A spring-driven switch shaft swings 45° and must be caught softly at each end. A buffer at either end stops a steel vane on the shaft.

- Vane: 4 mm thick, 14 mm wide along the shaft, reaching 26.5 mm from its axis. It lands flat.
- Energy: up to 3.4 J a blow on opening and 2.4 J on closing, before friction. Life is 8,000 operations.
- Room: 14 to 30 mm from the shaft's axis, and 12 mm deep behind the vane's landing face. The case is 32 mm wide inside, along the shaft.
- Case: two plastic halves that meet at mid-width. Their ribs can be moulded to suit the buffer.
- The buffer must not creep out toward the vane, and is fitted by hand into one open half.
- Greased gears run beside it.
- 40,000 a year.

The vane arrives with up to 3.4 J, and a hard stop would pass that shock to the case. I use polyurethane of 90 Shore A, which yields under the blow and stands grease.

The section is a dovetail: 9 mm wide at the struck face, 12 mm at the back and 10 mm thick. Ribs along its sloping sides keep it from following the vane when it rebounds, so there is no glue or screw. The ribs start 4 mm behind the struck face, because the vane overhangs that face and would otherwise land on plastic as soon as the rubber yields. The face spans 16.5 to 25.5 mm from the shaft, within the vane's 26.5 mm reach.

The section is the same from end to end, so the buffer is cut from extruded strip and needs no mould of its own. At 31.6 mm long it fills the case with 0.2 mm to spare at each end. It slides into one half, and the other half closes over it.

The vane strikes only 14 mm of that length. How far the rubber squeezes, and how it lasts over 8,000 operations, is to be tested.

CAD program (build123d, mm):

```python
"""Buffer."""

from build123d import *

PITCH = 36
WALL = 2
DRAFT = 0.5
PLAY = 0.2
SIDE = PITCH / 2
INNER = SIDE - WALL
VANE = 4
BUFFER = [(16.5, VANE / 2), (25.5, VANE / 2), (27, 12), (15, 12)]


def outline(points, radius=0):
    with BuildSketch() as sketch:
        Polygon(*points, align=None)
        if radius:
            fillet(sketch.vertices(), radius)
    return sketch.sketch


def prism(sketch, start, end, angle=DRAFT):
    """The sketch extruded along Z from start to end, narrowing by the draft angle."""
    root = Plane((0, 0, start), z_dir=(0, 0, end - start))
    solids = [Solid.extrude(Pos(Z=start) * face, (0, 0, end - start)) for face in sketch.faces()]
    return Part([s.draft(s.faces() - s.faces().filter_by(Plane.XY), root, angle) if angle else s for s in solids])


def pad(sketch, start, end, angle=DRAFT, on=Plane.XY):
    add(on * prism(sketch, start, end, angle))


with BuildPart() as buffer:
    pad(outline(BUFFER), PLAY - INNER, INNER - PLAY, 0)

result = buffer.part
```
